- Job: the long outer edge member of a warehouse robot's welded frame. It stiffens the floor plate beside a 190 mm wheel opening and backs the outer covers.
- Datum: middle of the robot's length, underside of the floor plate.
- Joins the 4 mm floor plate's edge and two cross walls at ±287 mm.
- Two more sheets are welded to its inner face, and need metal there: a 1.2 mm wheel arch, with walls at ±100 mm and its roof 86 mm above the datum, and a 2 mm shelf from the arch to the rear cross wall, 18 to 20 mm above the datum.
- Load: 560 N upward from a suspension pivot at -210 mm.
- The covers lie flat on its outside up to ±310 mm, where they curve away. Their M4 screws sit at (±15, 24), (±135, 24), (±250, 24), (±15, 100) and (±301, 100).
- A fuse hatch needs a 64 x 40 mm way through at (-236, 56), with M4 screws at (-278, 56) and (-194, 56).
- A lid lies 126 mm above the datum.
- One piece must serve both sides of the robot; 600 a year.
- Dry indoor use.

The rail works as a beam between the cross walls, so height matters more than thickness. I make it a flat S235 strip, 618 x 112 x 2 mm, laser-cut and welded in. It ends 1 mm before the covers begin to curve.

Six windows of 72 x 48 mm with 14 mm corners save mass, and one of them is the way to the fuses. The pattern is the same about the middle, so the rail turned round fits the other side; there the two hatch threads stay empty.

At the pivot the moment is 560 × 77 × 497/574 = 37 N m. The two 32 mm strips above and below the window take that at about 10 MPa, and the shear across the window adds some 26 MPa. Both are low for S235.

The M4 holes are tapped straight into the 2 mm sheet. That gives nearly three threads, enough for covers, and saves loose nuts behind a closed frame.

The model, in FreeCAD:

```python
"""Side rail. Carries the outer side of the suspension pivot to the cross walls, and backs the covers."""

import FreeCAD as App
import Part
from FreeCAD import Vector

BASE_Z = 100
RAIL_T, RAIL_H, RAIL_END, RAIL_WINDOW, RAIL_WINDOW_Y = 2, 112, 309, (72, 48), (50, 150, 236)
FUSE_AT = (-RAIL_WINDOW_Y[-1], BASE_Z + RAIL_H / 2)
FUSE_SCREW_Y = 42
SKIRT_SCREWS = [(15, 124), (135, 124), (250, 124), (15, 200), (301, 200)]  # y, z over the ground, which lies BASE_Z under the datum; each is repeated at -y
SIDES = (-1, 1)
FUSE_SCREWS = [(FUSE_AT[0] + end * FUSE_SCREW_Y, FUSE_AT[1]) for end in SIDES]  # y, z

rail = Part.makeBox(RAIL_T, 2 * RAIL_END, RAIL_H, Vector(0, -RAIL_END, 0))

width, height = RAIL_WINDOW
window = Part.makeBox(RAIL_T, width, height, Vector(0, -width / 2, (RAIL_H - height) / 2))
window = window.makeFillet(14, [e for e in window.Edges if e.BoundBox.XLength > RAIL_T / 2])
cuts = [window.translated(Vector(0, end * y, 0)) for end in SIDES for y in RAIL_WINDOW_Y]

screws = [(end * y, z) for end in SIDES for y, z in SKIRT_SCREWS] + FUSE_SCREWS
cuts += [Part.makeCylinder(4 / 2, RAIL_T, Vector(0, y, z - BASE_Z), Vector(1, 0, 0)) for y, z in screws]

result = rail.cut(cuts)
Part.show(result)
```
